- Drives the elevation of a toy's turret and must hold it with the power off.
- Motor shaft: 2.00 mm, knurled, 9.5 mm long from the motor's face; a boss covers the first 1.6 mm.
- Wheel: acetal spur gear, 36 teeth, module 0.5, 20 degrees, 3 mm face, tip radius 9.35 mm. Its axis crosses the shaft's at right angles, 11.35 mm away and 10.5 mm from the motor's face.
- One turn of the shaft moves the wheel by one tooth, right-handed.
- Up to 13,000 rpm, pulsed to a fifth of that in use. Thrust about 4 N.
- Greased once for life.
- 60,000 a year.

One start on a 5 mm pitch diameter gives a lead angle of atan(0.5 / 5) = 5.7 degrees. Greased plastic at rest has a friction angle of about that, and the motor's own drag adds to it, so the turret cannot drive the worm back, and no brake is needed.

The wheel is acetal, and acetal wears when it rubs on itself. The worm slides at about 0.7 m/s, so I mould it in nylon 6.

It starts 2 mm from the motor's face, just clear of the boss, and is 13 mm long. The first 5 mm are a plain shank. The thread has its full height from about 5.7 to 11.8 mm along the worm, on both sides of the meshing point at 8.5 mm, and tapers off at the ends.

The bore is 1.95 mm, a press on the knurl, and 8.5 mm deep, so 7.5 mm of shaft sits in it with room at the bottom. Under the thread's root 0.9 mm of wall remains. The mould parts along the axis, with one slide for the bore.

The model, in FreeCAD:

```python
"""Worm. One right-hand start; its section across the axis is twisted along z. z = 0 is the end toward the motor, 2 mm from the motor's face."""

import math
import FreeCAD as App
import Part
from FreeCAD import Vector

BOTH = (-1, 1)


def polar(radius, angle):
    return Vector(radius * math.cos(math.radians(angle)), radius * math.sin(math.radians(angle)), 0)


def slope(angle):
    return math.tan(math.radians(angle))


PINION_BORE = 1.95
MOTOR_SHAFT = 9.5
FIRST_WHEEL = (0.5, 36, -0.3)
PRESSURE_ANGLE = 20
WORM_D = 5
WORM_LENGTH = 13
WORM_FROM = 2


def rod(d, start, end):
    return Part.makeCylinder(d / 2, end - start, Vector(0, 0, start))


def turned(points):
    corners = [Vector(x, 0, z) for x, z in points]
    profile = Part.Face(Part.makePolygon(corners + corners[:1]))
    return profile.revolve(Vector(0, 0, 0), Vector(0, 0, 1), 360)


module, lead = FIRST_WHEEL[0], math.pi * FIRST_WHEEL[0]
tip, root, start = WORM_D / 2 + module, WORM_D / 2 - 1.25 * module, WORM_LENGTH - 5 * lead


def half(r):
    return 360 / lead * (lead / 4 - 0.02 - (r - WORM_D / 2) * slope(PRESSURE_ANGLE))


flanks = []
for s in BOTH:
    curve = Part.BSplineCurve()
    curve.interpolate([polar(r, s * half(r)) for r in (root + (tip - root) * k / 4 for k in range(5))])
    flanks.append(curve.toShape())
arcs = [Part.Arc(polar(r, -half(r)), polar(r, middle), polar(r, half(r))).toShape() for r, middle in ((tip, 0), (root, 180))]
section = Part.Wire([flanks[0], arcs[0], flanks[1], arcs[1]])

# The section runs straight up the axis and turns with the helix
axis = Part.Wire([Part.makeLine(Vector(0, 0, 0), Vector(0, 0, 5 * lead))])
sweep = Part.BRepOffsetAPI.MakePipeShell(axis)
sweep.setAuxiliarySpine(Part.makeHelix(lead, 5 * lead, tip), True, 0)
sweep.add(section)
sweep.build()
sweep.makeSolid()
thread = sweep.shape()
thread.translate(Vector(0, 0, start))

worm = thread.fuse(rod(WORM_D, 0, start))
worm = worm.cut(turned([(WORM_D / 2, start), (tip + 1, start), (tip + 1, start + 1.5)]))
worm = worm.cut(turned([(root - 0.1, WORM_LENGTH), (tip + 1, WORM_LENGTH), (tip + 1, WORM_LENGTH - 2.2)]))
worm = worm.cut(rod(PINION_BORE, -1, MOTOR_SHAFT - WORM_FROM + 1))

result = worm
Part.show(result)
```
